A harvester head hangs in an arch. Each leg is a hollow box, and this part closes its outer side from the pivot to the crown.

Datum: the pivot axis, with x outward from the head's middle and z up.
- Two 10 mm plates, 80 mm over their outer faces, need covering along their outer edges. The edge runs from (272, 36) up to (272, 70), straight toward a corner at (296, 562), which is rounded to a radius of 80, and straight on to (90, 596), where the crown plate starts.
- A pivot tube of 65 mm diameter passes through at z = 0 and ends at x = 281. A bush's flange sits on that end and a pin's head turns against it, so nothing else may stand beyond it.
- The tube loads the leg with up to 37 kN; this part takes half.
- Outdoor work, with knocks from branches.
- 120 a year.

The part must follow a bent edge, hold a tube and close a box, so one strip of 6 mm S355 does it, laser-cut flat and folded. One piece avoids a weld at the shoulder.

The strip is 86 mm wide, 3 mm more than the plates on each side, which gives the fillet welds a ledge. Its inside follows the plates' 80 mm radius at the shoulder; the lower bend is only 3°. The top stops 0.3 mm short of the crown for the weld.

The foot is rounded about a 65.4 mm hole, so the tube slips in with 0.2 mm all round. Beside the hole 86 - 65.4 = 20.6 mm of width remains. If that alone carried half the load, it would see 18,500 / (20.6 × 6) = 150 MPa, well under 355. The outer face lies at x = 278, so 3 mm of tube stands proud for its weld.

CAD program (FreeCAD, mm):

```python
"""Outer strap. X points outward from the head's middle, Y up from the pivot axis (the brief's z), and Z across the strip's width."""

import math
import FreeCAD as App
import Part
from FreeCAD import Vector

SLOT_PLAY = 0.2  # all round the tube in its hole
SEAM = 0.3  # each side of an open corner that is welded
STRIP_T = 6
TUBE_D = 65
STRAP_HALF = 43
LEG_OUT = 272
CROWN_Z = 596
CROWN_HALF = 90
OUTER_EDGE = [(LEG_OUT, 70, 15), (296, 562, 80)]


def beside(corners, gap):
    """The corners of the path that runs `gap` to the left of an open one."""
    points = [Vector(x, y, 0) for x, y, r in corners]
    lefts = [Vector(0, 0, 1).cross(b - a).normalize() for a, b in zip(points, points[1:])]
    moved = []
    for (x, y, r), p, a, b in zip(corners, points, [lefts[0]] + lefts, lefts + [lefts[-1]]):
        q = p + (a + b) * (gap / (1 + a.dot(b)))
        moved.append((q.x, q.y, r - math.copysign(1, a.cross(b).z) * gap if r else 0))
    return moved


def outline(corners):
    """A polygon with rounded corners (x, y, radius)."""
    points = [Vector(x, y, 0) for x, y, r in corners]
    stops = []
    for k, p in enumerate(points):
        r = corners[k][2]
        if not r:
            stops.append((p, None, p))
            continue
        back = (points[k - 1] - p).normalize()
        on = (points[(k + 1) % len(points)] - p).normalize()
        half = back.getAngle(on) / 2
        reach = r / math.tan(half)
        middle = p + (back + on).normalize() * (r * (1 / math.sin(half) - 1))
        stops.append((p + back * reach, middle, p + on * reach))
    edges = []
    for (start, middle, stop), after in zip(stops, stops[1:] + stops[:1]):
        if middle is not None:
            edges.append(Part.Arc(start, middle, stop).toShape())
        edges.append(Part.LineSegment(stop, after[0]).toShape())
    return Part.Face(Part.Wire(edges))


def band(corners, thickness):
    """The section of a bent strip whose metal lies to the left of the corners (to the right, if negative)."""
    return outline(corners + beside(corners, thickness)[::-1])


def strap(corners, thickness):
    section = band(corners, thickness)
    section.translate(Vector(0, 0, -STRAP_HALF))
    part = section.extrude(Vector(0, 0, 2 * STRAP_HALF))

    t = abs(thickness)
    x = corners[0][0] - t
    axis = Vector(1, 0, 0)
    foot = Part.makeBox(3 * t, STRAP_HALF - 4, 2 * STRAP_HALF, Vector(x, -STRAP_HALF, -STRAP_HALF))
    foot = foot.cut(Part.makeCylinder(STRAP_HALF - 0.5, 3 * t, Vector(x, 0, 0), axis))
    hole = Part.makeCylinder(TUBE_D / 2 + SLOT_PLAY, 3 * t, Vector(x, 0, 0), axis)
    return part.cut(foot).cut(hole).removeSplitter()


crown = Vector(CROWN_HALF, CROWN_Z, 0)
end = crown + (Vector(OUTER_EDGE[-1][0], OUTER_EDGE[-1][1], 0) - crown).normalize() * SEAM

result = strap([(LEG_OUT, -STRAP_HALF, 0), *OUTER_EDGE, (end.x, end.y, 0)], -STRIP_T)
Part.show(result)
```
